- Second link of a derailleur's parallelogram. It keeps the cage upright, and it meets the stops at both ends of the travel.
- Datum: the upper pivot; y outward, z up (mm).
- Upper pivot: a fixed 3 mm steel pin, in a body slot 3.4 wide.
- Lower pivot, 21.5 away: a rivet's 4.9 shoulder, 3.4 long.
- Swing: from 8° to 38° outward of straight down.
- Stops: two upright M4 screws above the link, with flat tips 3.2 across, on axes at y = −4.5 (inner end) and y = +6.5 (outer end). Their height is adjustable.
- Load at the outer stop: 4.9 N m about the upper pivot, from a hard pull on the cable. At the inner stop only the spring presses, with 0.3 N m.
- Rain, grit and salt, with little oil.
- Quantity: 50,000 a year.

Everything this link does lies in one plane, so it is a flat blank of 3 mm C45, with 0.4 mm of total side play in its slot. Both eyes are drilled and reamed in one jig, to 3.1 and 5.0 mm. That gives 0.1 mm of play, part of which the chrome takes up.

The stops decide the material. At the outer end 4.9 N m on a 6.4 mm lever makes about 760 N on a line 3 mm long. With a 5 mm radius on that shoulder the contact pressure is about 1,350 MPa; with 1.5 mm it would be 1.8 times as much. So the outer shoulder is broad and the link is hardened and tempered.

The inner shoulder sees about 70 N and keeps a 1.5 mm radius. Round the lower eye there is at least 1.9 mm of metal.

The part in CadQuery (millimetres):

```python
"""Inner link, hanging straight down from the upper pivot at the origin.

x here is the brief's y (outward), y is its z (up), and z runs through the thickness.
"""

import cadquery as cq

LINK_L = 21.5
RIVET_EYE = 5
DOWEL_EYE = 3.1
LINK_T = 3
EYE_R, SHOULDER_R, PAD_R = 5.3, 1.5, 5
INNER_LINK = [(-5.1, 6.1, SHOULDER_R), (-6.3, -13, 20), (-EYE_R, -LINK_L - EYE_R, 5), (EYE_R, -LINK_L - EYE_R, 5), (2.5, -8.5, 8),
              (10.5, -2, SHOULDER_R), (8.3, 0.5, PAD_R)]


def rounded(corners):
    """The sketch inside the corners (u, v, radius)."""
    points = [c[:2] for c in corners]
    sketch = cq.Sketch().polygon(points + points[:1])
    for u, v, radius in corners:
        sketch = sketch.reset().vertices(cq.selectors.NearestToPointSelector((u, v, 0))).fillet(radius)
    return sketch.reset()


link = (
    cq.Workplane("XY")
    .placeSketch(rounded(INNER_LINK))
    .extrude(LINK_T)
    .faces(">Z").workplane(origin=(0, 0, 0))
    .hole(DOWEL_EYE)
    .faces(">Z").workplane(origin=(0, -LINK_L, 0))
    .hole(RIVET_EYE)
)

result = link
```
